Background: in a mould's ejector set, this plate lies on the ejector plate and traps the heads of the return pins. Zero is the centre of its underside. Sizes in mm.

- Return pins: 19.95 across, heads 25x8, at (±57.5, ±106). Heads need 3 of free travel, and the core plate alone must guide the pins.
- Springs, 40 outside and 22 inside, press on the top round each pin with up to 1,000 N.
- Guide bushes at (±57.5, ±65): a collar, 32x6, lies on the ejector plate and must be trapped; above it a spigot, 27.95 across, rises 10 more.
- M10 screws from below at (±25, ±106) reach 16 in.
- Fixed posts, 40 across, pass at (-20, ±40); fixed spacers stand at x=±81.
- The top stops against the core plate, with up to 30 kN. Thickness: 25 at most.
- 200 a year.

Head travel sets the depth. An 8 mm head with 3 mm of float needs an 11 mm counterbore, and in a 20 mm plate that leaves 9 mm above it to take the springs. C45 does this unhardened.

The pin holes are 20.5 mm and the counterbores 26 mm, so a pin has 0.55 mm of play here and takes its line from the core plate alone.

Bush collars sit in 33 mm counterbores, 6.2 mm deep. The 0.2 mm to spare lets the two plates close on each other. The spigots fit 28 mm bores, which line this plate up with the ejector plate. The M10 threads go right through.

The plate is 158 x 270 mm, 2 mm clear of each spacer, with 44 mm holes round the posts. It is milled and bored from below in one set-up, turned over to chamfer the top, ground on both faces, then tapped.

The model, in build123d:

```python
"""Retainer plate."""

from collections import namedtuple
from build123d import *

Thread = namedtuple("Thread", "d pitch drill")
M10 = Thread(10, 1.5, 8.5)
BASE = 270
SPACER_W = 54
RETAINER_T = 20
SIDE_GAP = 2
EJECTOR_W = BASE - 2 * (SPACER_W + SIDE_GAP)
EDGE, CORNER, MOUTH = 1, 1.5, 0.5  # chamfers of edges, corners and small holes
PIN_PITCH_X = 115
PIN_PITCH_Y = 212
PIN_LIFT = 3
PIN_HEAD_H = 8
PIN_CBORE = 26
PIN_CLEAR = 20.5
PIN_SUNK = PIN_HEAD_H + PIN_LIFT
LEADER_PITCH = 130
BUSH_D = 28
COLLAR_CBORE = 33
COLLAR_SUNK = 6.2
SUPPORT_D = 40
SUPPORT_X = -20
SUPPORT_PITCH = 80
SUPPORT_CLEAR = SUPPORT_D + 2 * SIDE_GAP
Screw = namedtuple("Screw", "thread length head key clear cbore sunk")
EJECTOR_SCREW = Screw(M10, 30, 16, 8, 11, 18, 11)
EJECTOR_PITCH = 50


def four(pitch_x, pitch_y, x=0):
    """Corners of a rectangle, anticlockwise from the front right."""
    return [(x + i * pitch_x / 2, j * pitch_y / 2) for i, j in ((1, -1), (1, 1), (-1, 1), (-1, -1))]


PINS = four(PIN_PITCH_X, PIN_PITCH_Y)
LEADERS = four(PIN_PITCH_X, LEADER_PITCH)
SUPPORTS = [(SUPPORT_X, -SUPPORT_PITCH / 2), (SUPPORT_X, SUPPORT_PITCH / 2)]
EJECTOR_SCREWS = four(EJECTOR_PITCH, PIN_PITCH_Y)


def from_above(points, z):
    return Locations(*[(x, y, z) for x, y in points])


def from_below(points, z=0):
    return Locations(*[Location((x, y, z), (180, 0, 0)) for x, y in points])


def chamfered_hole(d, depth=None, mouth=None):
    CounterSinkHole(d / 2, (mouth or d + 2 * MOUTH) / 2, depth, counter_sink_angle=90)


def slab(width, thickness):
    """A plate of the base's length on z = 0, chamfered all round."""
    with BuildPart() as plate:
        with BuildSketch() as outline:
            Rectangle(width, BASE)
            chamfer(outline.vertices(), CORNER)
        extrude(amount=thickness)
        chamfer(plate.edges().filter_by(Plane.XY), EDGE)
    return plate.part


with BuildPart() as plate:
    add(slab(EJECTOR_W, RETAINER_T))
    with from_below(PINS):
        CounterBoreHole(PIN_CLEAR / 2, PIN_CBORE / 2, PIN_SUNK)
    with from_below(EJECTOR_SCREWS):
        chamfered_hole(EJECTOR_SCREW.thread.d)
    with from_below(LEADERS):
        CounterBoreHole(BUSH_D / 2, COLLAR_CBORE / 2, COLLAR_SUNK)
    with from_above(SUPPORTS, RETAINER_T):
        chamfered_hole(SUPPORT_CLEAR)

result = plate.part
```
